The sensor mast of a snow robot must stand upright on a sloping deck. This part joins the mast's tube to its foot plate for good; both of those are 6061 aluminium.

Datum: the middle of the foot plate's top face, which rises 4 degrees toward the front. The plate has an 8 mm hole there, and screws at (±46, ±43) mm that need a key from above, so stay within 50 mm of the middle. The tube is 28 mm outside with a 2 mm wall, 237 mm long and closed at its top. It must stand plumb, its top 258 mm above the datum and its axis 3 mm behind it.

Someone may grab the sensors and pull sideways with 200 N, 343 mm above the plate. Outdoors, with salt; 60 a year.

Making the tube plumb is this part's work, so the slope goes into the socket and the rest stays a simple turned shape in 6061, which welds to both neighbours.

The foot is 51 mm high and tapers from 68 mm at the plate to 34 mm at the mouth. The pull gives 69 N m at the plate, where the wide base keeps the weld's stress low, and 58 N m at the mouth, where the tube itself sees 59 MPa. At the mouth the wall runs from 2.4 mm at the front to 3.3 mm at the rear, because the socket leans; that is close to the tube's 2 mm, so both heat fairly evenly in welding.

The socket is milled on an angle plate, 4 degrees off the turned axis. It is 28.2 mm wide and about 30 mm deep, so the tube stands on its bottom at the right height and is held straight before it is welded.

An 8 mm bore runs on through the base. It lets air out of the closed tube during welding. Powder coating follows.

The part in CadQuery (millimetres):

```python
"""Mast foot."""

import cadquery as cq

HEAVY = 4.76
RIDGE_Y = 320
RIDGE_Z = 329
DECK_SLOPE = 4
DECK = cq.Location((0, RIDGE_Y, RIDGE_Z), (1, 0, 0), DECK_SLOPE)  # origin on the ridge, z = 0 the top face
MAST_Y = 140
MAST_D = 28
FOOT_H = 51
FOOT_SINK = 30
FOOT = DECK * cq.Location((0, -177, HEAVY))  # top of the foot plate

MAST_FOOT_Z = (FOOT * cq.Location((0, 0, FOOT_H))).toTuple()[0][2] - FOOT_SINK
MAST_BORE = FOOT.inverse * cq.Location((0, MAST_Y, MAST_FOOT_Z))  # plumb, so 4 degrees off the foot's axis

# (diameter, z)
PROFILE = [(8, 0), (68, 0), (68, 8), (65, 17), (56, 30), (34, FOOT_H), (8, FOOT_H)]

bore = cq.Workplane(cq.Plane(MAST_BORE)).circle((MAST_D + 0.2) / 2).extrude(FOOT_H)

result = (
    cq.Workplane("XZ")
    .polyline([(d / 2, z) for d, z in PROFILE])
    .close()
    .revolve(360, (0, 0), (0, 1))
    .cut(bore)
)
```
